- Job: the rear cross member of a competition robot's frame, 700 mm wide overall. Two a year.
- Positions are to each side of its middle.
- Two side rails, 25 wide and 50 high, butt against its front at 287.5. A gusset on top takes 4.8 mm rivets at 260 and 287.5.
- A floor pan underneath takes the same rivets at 40, 110 and 260.
- Two posts stand on top, from 130 to 180. Their brackets are riveted on top at 196, 214 and 232; their gussets on the front face at 167.5 and 225, 12.5 below the top.
- M5 bolts pass down through it at 310 and 330 for corner blocks, and up through it at 26 for two stop pillars.
- Load: each pillar presses down with up to 550 N when an arm is driven against it. Other robots ram the frame.

The member has to meet rails 50 mm high and offer flat faces on top, below and in front, so I use box tube of 25 x 50 mm with 2 mm walls, in 6061-T6. It is sawn to 700 mm and drilled on the mill.

Taking the tube as carried only at the rails, each pillar's 550 N acts 261.5 mm from its support: 144 N m. At the pillar's bolt hole the section modulus is about 3,000 mm³, so the stress is 48 MPa, far below yield. That leaves room for knocks.

All rivet holes are 5 mm and go through both walls in one pass. The pan and the top gusset share the hole at 260.

The six bolts would squeeze the hollow tube flat when tightened. At each one the top wall is opened to 8.1 mm to let in a sleeve, which stands on the bottom wall. That wall has only a 5.5 mm hole, so the sleeve cannot fall through.

The model, in OpenSCAD:

```openscad
// Rear tube.

$fn = 96;
eps = 0.01;

// 1 x 1 and 2 x 1 inch tube in metric stock
TUBE = 25;
TUBE_HIGH = 50;
WALL = 2;
HALF = TUBE / 2;
SLEEVE_HOLE = 8.1;
RIVET_HOLE = 5;
M5_HOLE = 5.5;
SIDE = 350;
RAIL_IN = 275;
RAIL_Y = RAIL_IN + HALF;
CORNER_RIVETS = [[0, -27.5], [0, 0], [-29.5, 0]];  // from the crossing of rail and end tube
CORNER_BOLTS = [310, 330];
PAN_REAR_RIVETS = [-260, -110, -40, 40, 110, 260];
TOWER_IN = 130;
BRACKET_RIVETS = [16, 34, 52];
POST_GUSSET_ALONG = [-HALF, 45];
REAR_STOP_Y = 26;

// the bolts that pass right through the tube from the narrow face
bolts = [for (s = [-1, 1], y = concat([REAR_STOP_Y], CORNER_BOLTS)) s * y];

outer = TOWER_IN + TUBE_HIGH;
rivets = concat(
    [for (s = [-1, 1], y = concat([RAIL_Y, RAIL_Y + CORNER_RIVETS[0][1]], [for (r = BRACKET_RIVETS) outer + r])) s * y],
    PAN_REAR_RIVETS
);
side = [for (s = [-1, 1], y = POST_GUSSET_ALONG) [s * (outer + y), HALF]];

// Box tube along x.
module tube(length, high) {
    difference() {
        cube([length, TUBE, high], center = true);
        cube([length + 2 * eps, TUBE - 2 * WALL, high - 2 * WALL], center = true);
    }
}

difference() {
    tube(2 * SIDE, TUBE_HIGH);

    for (x = rivets)
        translate([x, 0, 0])
            cylinder(d = RIVET_HOLE, h = 2 * TUBE_HIGH, center = true);

    // bolt holes, wide enough for a sleeve in the upper wall
    for (x = bolts)
        translate([x, 0, 0]) {
            cylinder(d = M5_HOLE, h = 2 * TUBE_HIGH, center = true);
            cylinder(d = SLEEVE_HOLE, h = TUBE_HIGH);
        }

    for (p = side)
        translate([p[0], 0, p[1]])
            rotate([90, 0, 0])
                cylinder(d = RIVET_HOLE, h = 2 * TUBE, center = true);
}
```
